A shaft and three cables pass from a sealed mower body into a bumper that moves. The joint between the two needs a flexible cover against rain, spray and grass.

Datum: the shaft's axis at the end face of the body's collar, x forward.
- Two collars face each other, 45 mm outside, with their ends at x = 0 and x = 21. Each offers 6 mm of length for the cover.
- The bumper moves back by 8 mm. It also turns about the shaft by 4 degrees each way, and swings by 3.5 degrees each way, which tilts its collar as much and shifts it sideways by about 2 mm.
- Cables reach 19 mm from the axis.
- Parts above leave 31 mm from the axis.
- A spring returns the bumper with only 26 N, so the cover must add next to nothing.
- It goes over the collars by hand and must not creep off.
- Thousands of small moves a season, in sun and frost.
- 3,000 a year.

The gap between the collars shrinks from 21 to 13 mm, twists, tilts and shifts, so a plain sleeve would buckle against the cables. Folds take all four moves. EPDM stays supple in frost and stands the sun; I press it round a core and strip it off.

There are four folds at a pitch of 5.25 mm, between 24.8 and 28 mm radius outside. Pushed back, each is left with 3.25 mm, and its two walls need only about 1.8 mm, its rounded bends about 2.6 mm. The tilt closes one side of the gap by up to 1.7 mm more, which still leaves each fold about 2.8 mm there. The walls are about 0.9 mm thick, measured square to the fold, to keep the force low. Whether it is low enough beside 26 N is to be tested.

The hollow corners of the folds, outside at their roots and inside at their crests, are rounded to 0.5 mm, for rubber that flexes so often can crack from sharp ones. That alone would leave the bends about 3 mm thick and stiff, so the proud corners behind them are rounded to 1.4 mm, which keeps the wall there at about 1 mm. Only where the folds meet the cuffs do the proud corners stay sharp, and the rubber about 2.1 mm thick, so that the cuffs' bores keep their full length.

The inside of the folds stays at 22 mm radius or more, 3 mm off the cables, which covers the sideways shift.

At each end a plain cuff, 6 mm long and 2.1 mm thick, has a bore of 44 mm and is stretched on its 45 mm collar. It is long enough for a cable tie round it.

The model, in FreeCAD:

```python
"""Bellows. z runs backward along the shaft from the front end of the bumper's cuff: the brief's x is 27 - z."""

import math

import FreeCAD as App
import Part
from FreeCAD import Vector

BELLOWS_REAR = -328
BELLOWS_FRONT = -361
BELLOWS_R = 30  # where the walls of a fold would meet, beyond its rounded crest
CUFF_R = 22.5
CUFF_L = 6
FOLDS = 4
CUFF_T = 1.6
FOLD_COVE = 0.5  # radius of the folds' hollow corners
FOLD_BACK = 1.4  # and of the proud corners behind them, which keeps the wall even


def rounded(before, corner, after, radius):
    """The start, middle and end of the arc that rounds a corner."""
    back = (before - corner).normalize()
    ahead = (after - corner).normalize()
    half = back.getAngle(ahead) / 2
    reach = radius / math.tan(half)
    middle = (back + ahead).normalize() * (radius / math.sin(half) - radius)
    return [corner + back * reach, corner + middle, corner + ahead * reach]


def turned(profile):
    """A profile (radius, z) revolved about an upright axis; a third figure rounds that corner."""
    points = [Vector(r, 0, z) for r, z, *_ in profile]
    corners = []
    for i, (r, z, *radius) in enumerate(profile):
        if radius:
            corners.append(rounded(points[i - 1], points[i], points[(i + 1) % len(points)], radius[0]))
        else:
            corners.append([points[i]])
    edges = []
    for i, corner in enumerate(corners):
        edges.append(Part.LineSegment(corners[i - 1][-1], corner[0]).toShape())
        if len(corner) == 3:
            edges.append(Part.Arc(*corner).toShape())
    section = Part.Face(Part.Wire(edges))
    return section.revolve(Vector(0, 0, 0), Vector(0, 0, 1), 360)


def bellows_line(by):
    """The outside of the bellows, or a line so far inside it."""
    length, root = BELLOWS_REAR - BELLOWS_FRONT, CUFF_R + CUFF_T
    pitch = (length - 2 * CUFF_L) / FOLDS
    folds = [((BELLOWS_R if k % 2 else root) - 1.15 * by * (k % 2) - by * (1 - k % 2), CUFF_L + k * pitch / 2) for k in range(2 * FOLDS + 1)]
    rounds = [[FOLD_COVE] if k % 2 == bool(by) else [FOLD_BACK] * (0 < k < 2 * FOLDS) for k in range(2 * FOLDS + 1)]  # the cuffs' bores keep their full length
    return [(root - by, 0), *[(*fold, *radius) for fold, radius in zip(folds, rounds)], (root - by, length)]


bellows = turned(bellows_line(0) + bellows_line(2.1)[::-1])

result = bellows
Part.show(result)
```
